A coating vehicle's solvent canister is filled through an upright stainless tube of 40 mm diameter, which is held in rubber at its foot and needs a second hold near its top. The frame offers a level steel tube, 30 × 30 mm, whose flat face is 60 mm from the neck's axis; the rubber is 572 mm below that tube's mid-height and the neck's mouth 69 mm above it, where a hand may push sideways with 100 N. The neck is lowered in from above after the frame is painted, the nearest tank wall is 69 mm from its axis, and 100 stays are needed a year.

This is a ring on a short arm, so one flat piece of 3 mm S235 does it, laser cut, welded by its edge to the frame tube and powder coated with the frame.

The hole is 41 mm. Coating takes about 0.2 mm off that, and the 40 mm neck still drops through freely. The ring's outer radius is 28 mm, well clear of the tank at 69.

From the ring the sides run straight to a foot 40 mm wide. A 100 N push at the mouth becomes 100 × 641 / 572 = 112 N at the stay. Over 60 mm that is 6.7 N m in the plane of the plate, and 8 MPa at the foot.

The part in build123d (millimetres):

```python
"""Neck stay. About the solvent's filler neck."""

import math
from build123d import *

PLATE = 3
HOOD_Y = -225
CABINET_Y = 310
POST = 30
UPRIGHT_Y = (HOOD_Y + 4 + POST / 2, CABINET_Y - POST / 2)
FILLER_AT = (70, 220)
FILLER_D = 40
ADD, CUT = Mode.ADD, Mode.SUBTRACT
UP = (0, 0, 1)


def polar(radius, angle, about=(0, 0)):
    return about[0] + radius * math.cos(math.radians(angle)), about[1] + radius * math.sin(math.radians(angle))


def facing(spot, way):
    return Plane(origin=spot, z_dir=way).location


def pegs(diameter, spots, way, length, mode=ADD):
    with Locations(*[facing(spot, way) for spot in spots]):
        Cylinder(diameter / 2, length, align=(Align.CENTER, Align.CENTER, Align.MIN), mode=mode)


def disc(diameter, z0, z1, mode=ADD):
    pegs(diameter, [(0, 0, min(z0, z1))], UP, abs(z1 - z0), mode)


def lobes(circles):
    """The outline round circles (x, y, radius), listed anticlockwise, joined by their tangents."""
    turns = [math.degrees(math.atan2(b[1] - a[1], b[0] - a[0]) - math.acos((a[2] - b[2]) / math.dist(a[:2], b[:2]))) for a, b in zip(circles, circles[1:] + circles[:1])]
    with BuildSketch() as sketch:
        with BuildLine():
            for k, (a, b) in enumerate(zip(circles, circles[1:] + circles[:1])):
                if a[2]:
                    CenterArc(a[:2], a[2], turns[k - 1], (turns[k] - turns[k - 1]) % 360)
                Line(polar(a[2], turns[k], a), polar(b[2], turns[k], b))
        make_face()
    return sketch.sketch


def prism(sketch, axis, span, mode=ADD):
    """Extrudes a sketch along an axis; it is drawn in y and z for "x", x and z for "y", x and y for "z"."""
    low, high = (-span / 2, span / 2) if isinstance(span, (int, float)) else sorted(span)
    plane = {"x": Plane.YZ.offset(low), "y": Plane.XZ.offset(-high), "z": Plane.XY.offset(low)}[axis]
    extrude(plane * sketch, amount=high - low, dir=plane.z_dir, mode=mode)


reach = UPRIGHT_Y[1] - POST / 2 - FILLER_AT[1]
with BuildPart() as stay:
    prism(lobes([(0, 0, FILLER_D / 2 + 8), (20, reach, 0), (-20, reach, 0)]), "z", (0, PLATE))
    disc(FILLER_D + 1, 0, PLATE, CUT)

result = stay.part
```
